- Wearing sole of a pool cleaner, changed by the owner by hand. It slides on tile, plaster or liner under up to 60 N and lets water in beneath itself.
- Datum: floor, centre of the sole; x toward the hose, z up.
- Above: a rigid plate of radius 48, z 16 to 18.5, cut flat at x 44.5. A ring of outer radius 44.8, cut off at x 17 and open toward the hose, stands on it and must stay free.
- Around: a soft skirt that turns endlessly on the sole and must not drop off. Its hub is 2 mm thick with a 94.4 mm hole, and lies at z 7 to 9. It is flat below out to radius 63, then slopes to the floor; a bead on top reaches z 9.8.
- Water: 70 l/min with 3 mm grit, through at least 510 mm² when new.
- The hood begins at z 28.
- 100,000 a year.

Rubbing on tile and being stretched on by hand both ask for a tough elastomer: TPU, injection moulded.

The sole is a D of 53 mm radius with its straight edge at x 49, and a tread at each end of that edge. The treads reach a radius of 61, still under the skirt's flat hub.

A groove with its floor at radius 46.5 runs from z 6.5 to 10.3. It leaves the hub 0.7 mm of radial play and 0.5 mm below, and the lower lip overlaps the hub by 5.8 mm round the curve and 1.8 mm at the straight edge, so the skirt turns but stays on.

Seven channels, 4 mm high, cross the tread: six about 15 mm wide and one of 52 mm under the straight edge. They open about 600 mm² and pass the grit with 1 mm left for wear.

The plate sits on a ledge at z 16. Four lips, 34 mm long and 1.3 mm deep, close over it and stay outside the ring. Two ears stand above the groove, and two windows open it on the −x side.

The model, in build123d:

```python
"""Footpad."""

import math
from functools import cache
from build123d import *

DRAFT = 0.7
TAPER = math.tan(math.radians(DRAFT))
PAD_R, PAD_BORE, PAD_TOP, PAD_EDGE = 53, 43, 23, 49
PAD_SHOULDER = (15.5, 50.8)  # z at which the side begins to slope in, and r at the top
GROOVE_R, GROOVE_Z = 46.5, (6.5, 10.3)
PAD_EARS = (10, 28, 62)  # x from, x to, y
CHANNELS, CHANNEL_W, CHANNEL_H, REAR_CHANNEL_W = (72, 115, 158, 202, 245, 288), 15, 4, 52
PLATE_R, PLATE_Z, PLATE_EDGE = 48, (16, 18.5), 44.5
PAD_LIPS, PAD_LIP = (55, 135, 225, 305), (34, 1.3)  # where the lips lie that are stretched over the plate; their length and depth


def section(*points):
    """Half a section through a round piece, as r and height, to be revolved about z. A third number rounds that corner."""
    face = Face(Wire.make_polygon([(r, 0, z) for r, z, *_ in points]))
    for r, z, radius in (p for p in points if len(p) == 3):
        face = face.fillet_2d(radius, [face.vertices().sort_by_distance((r, 0, z))[0]])
    return face


@cache
def pad_seat():
    """The room in the footpad for the plate of the foot flange, less the lips that are stretched over it."""
    (z0, z1), (length, depth) = PLATE_Z, PAD_LIP
    with BuildPart(mode=Mode.PRIVATE) as lip:
        revolve(section((PLATE_R + 2, z1), (PLATE_R - depth, z1), (PLATE_R - depth + 0.1, z1 + 1.5), (PLATE_R + 0.5, PAD_TOP - 0.5), (PLATE_R + 2, PAD_TOP - 0.5)), Axis.Z, math.degrees(length / PLATE_R))
    with BuildPart() as seat:
        revolve(section((0, z0), (PLATE_R, z0), (PLATE_R + 0.2, PAD_TOP + 1), (0, PAD_TOP + 1)), Axis.Z)
        split(bisect_by=Plane((PLATE_EDGE + 0.1, 0, z0), z_dir=(1, 0, -TAPER)), keep=Keep.BOTTOM)
        add([lip.part.rotate(Axis.Z, angle - math.degrees(length / PLATE_R) / 2) for angle in PAD_LIPS], mode=Mode.SUBTRACT)
    return seat.part


def pad_windows():
    """The two windows in the front of the footpad's groove."""
    windows = []
    for side in (1, -1):
        outline = lambda y, less: Wire.make_polygon([(x, side * y, z) for x, z in ((-50, GROOVE_Z[0] + less), (-30 - less, GROOVE_Z[0] + less), (-30 - less, GROOVE_Z[1] - less), (-50, GROOVE_Z[1] - less))])
        windows.append(Solid.make_loft([outline(2, 0.7), outline(42, 0.1)], ruled=True))
    return windows


@cache
def make_footpad():
    low, high = GROOVE_Z
    with BuildPart() as pad:
        revolve(section((0, 0), (PAD_R - 2.5, 0), (PAD_R - 0.1, low - 2), (PAD_R, low), (PAD_R, high), (PAD_R - 0.1, PAD_SHOULDER[0]), (PAD_SHOULDER[1], PAD_TOP), (0, PAD_TOP)), Axis.Z)
        with BuildSketch(Plane.XY.offset(low)):  # the corner treads at the straight edge
            Polygon((30, -42), (PAD_EDGE - 9, -44), (PAD_EDGE + 1, -36), (PAD_EDGE + 1, 36), (PAD_EDGE - 9, 44), (30, 42), align=None)
        extrude(amount=-low, taper=8)
        x0, x1, y = PAD_EARS
        with BuildSketch(Plane.XY.offset(high)), Locations(((x0 + x1) / 2, 0)):
            RectangleRounded(x1 - x0, 2 * y, 1)
        extrude(amount=PAD_TOP - high, taper=DRAFT)
        with BuildSketch(Plane.XY.offset(PAD_TOP)), Locations(*[((x0 + x1) / 2, side * (y - 7)) for side in (1, -1)]):
            RectangleRounded(x1 - x0 - 7, 7, 1.5)
        extrude(amount=high + 4 - PAD_TOP, taper=2, mode=Mode.SUBTRACT)
        for lean in (TAPER, -TAPER):
            split(bisect_by=Plane((PAD_EDGE, 0, low + 2), z_dir=(1, 0, lean)), keep=Keep.BOTTOM)
        revolve(section((GROOVE_R, low), (70, low - 1), (70, high + 1), (GROOVE_R, high)), Axis.Z, mode=Mode.SUBTRACT)
        revolve(section((0, 0), (PAD_BORE + 0.4, 0), (PAD_BORE, PLATE_Z[0]), (0, PLATE_Z[0])), Axis.Z, mode=Mode.SUBTRACT)
        add(pad_seat(), mode=Mode.SUBTRACT)
        for angle, across in [(0, REAR_CHANNEL_W)] + [(a, CHANNEL_W) for a in CHANNELS]:
            with BuildSketch(Plane.YZ.rotated((0, 0, angle)).offset(25)):
                Trapezoid(across + 3, CHANNEL_H, 68, align=(Align.CENTER, Align.MIN))
            extrude(amount=40, mode=Mode.SUBTRACT)
        add(pad_windows(), mode=Mode.SUBTRACT)
    return pad.part


result = make_footpad()
```
